Pupils join the robot's links by hand and pull them apart again many times. This piece joins three links at once.

Each link is 7.8 mm thick, and they sit at 8 mm pitch. The holes are 4.9 mm, with a 6.2 × 0.8 mm counterbore on both faces and a 0.3 mm lead-in at 45° below it. Datum is the plane between the first and second links: one link lies on one side of it, two on the other. The piece must stop at that plane when pushed in from either end, hold without rattling, and not stand out beyond the outer links, because other links sweep past.

In a leg it takes up to 30 N sideways, shared by the two planes between the links. We need 800,000 a year.

A joint that snaps in and out many times needs a springy, slippery plastic, so this is moulded acetal. Two core slides form the bore from the ends.

The pin is 23.8 mm long and ends flush with the outer links. A flange of 5.9 × 1.5 mm at the datum drops into the facing counterbores and stops the push. Each end is split by a 1.6 mm slit and has 5.5 mm barbs, with a 30° ramp going in and 45° coming out, so it holds but still pulls free. Each prong closes by 0.3 mm over about 5.6 mm, a strain of roughly 2.5 %.

The slits are 6.4 mm deep and stop short of both planes between the links. The whole tube therefore takes the shear: 15 N on about 11.3 mm² is 1.3 MPa. Small ribs, 4.94 mm across, rub in each 4.9 mm hole and stop the rattle.

The part in FreeCAD (millimetres):

```python
"""Long pin."""

import math
import FreeCAD as App
import Part
from FreeCAD import Vector

PITCH = 8
DRAFT = 0.6
LEAD_IN = 0.3
PIN_D = 4.8
PIN_BORE = 3.1
PIN_FLANGE_D, PIN_FLANGE_L = 5.9, 1.5
PIN_BARB_D, PIN_BARB_W, PIN_TIP_D, PIN_RAMP, PIN_LAND, PIN_END_GAP = 5.5, 2.8, 4.7, 0.7, 0.1, 0.1
PIN_SLIT_W, PIN_SLIT_L = 1.6, 6.4
PIN_RIB_D, PIN_RIB_W, PIN_RIB_L = 4.94, 0.8, 3
GAP = 0.1
layers = 3
diameter = PIN_D
ribs = True

ends = (-PITCH + PIN_END_GAP, (layers - 1) * PITCH - PIN_END_GAP)
middle, crest, root = sum(ends) / 2, PIN_BARB_D / 2, diameter / 2 - LEAD_IN - GAP

def end_profile(tip):
    flange = math.copysign(PIN_FLANGE_L / 2, tip)
    nose = [(tip, diameter / 2 - LEAD_IN), (tip - math.copysign(LEAD_IN, tip), diameter / 2)]
    return [(middle, PIN_BORE / 2 - abs(tip - middle) * math.tan(math.radians(DRAFT))), (tip, PIN_BORE / 2), *nose, (flange, diameter / 2), (flange, PIN_FLANGE_D / 2)]

def turned(points):
    wire = Part.makePolygon([Vector(x, y, 0) for x, y in points + points[:1]])
    return Part.Face(wire).revolve(Vector(0, 0, 0), Vector(1, 0, 0), 360)

barb = turned([(0, root), (0, PIN_TIP_D / 2), (-PIN_RAMP, crest), (-PIN_RAMP - PIN_LAND, crest), (root - crest - PIN_RAMP - PIN_LAND, root)])
barb = barb.common(Part.makeBox(PITCH, 2 * PIN_BARB_D, PIN_BARB_W, Vector(-PITCH / 2, -PIN_BARB_D, -PIN_BARB_W / 2)))

pin = turned(end_profile(ends[0]) + end_profile(ends[1])[:0:-1])
additions = barb.rotated(Vector(0, 0, 0), Vector(0, 0, 1), 180).translated(Vector(ends[0], 0, 0)).Solids
additions += barb.translated(Vector(ends[1], 0, 0)).Solids
if ribs:
    for k in range(layers):
        for side in (1, -1):
            x, y = (k - 0.5) * PITCH, side * (PIN_RIB_D - PIN_RIB_W) / 2
            additions.append(Part.makeBox(PIN_RIB_L, PIN_RIB_W, PIN_RIB_W, Vector(x - PIN_RIB_L / 2, y - PIN_RIB_W / 2, -PIN_RIB_W / 2)))
pin = pin.fuse(additions).removeSplitter()

r = PIN_SLIT_W / 2
straight = PIN_SLIT_L - r
z = -PIN_FLANGE_D
slit = Part.Face(Part.Wire([
    Part.LineSegment(Vector(-straight, -r, z), Vector(straight, -r, z)).toShape(),
    Part.Arc(Vector(straight, -r, z), Vector(PIN_SLIT_L, 0, z), Vector(straight, r, z)).toShape(),
    Part.LineSegment(Vector(straight, r, z), Vector(-straight, r, z)).toShape(),
    Part.Arc(Vector(-straight, r, z), Vector(-PIN_SLIT_L, 0, z), Vector(-straight, -r, z)).toShape(),
])).extrude(Vector(0, 0, 2 * PIN_FLANGE_D))
pin = pin.cut([slit.translated(Vector(tip, 0, 0)) for tip in ends]).removeSplitter()

result = pin
Part.show(result)
```
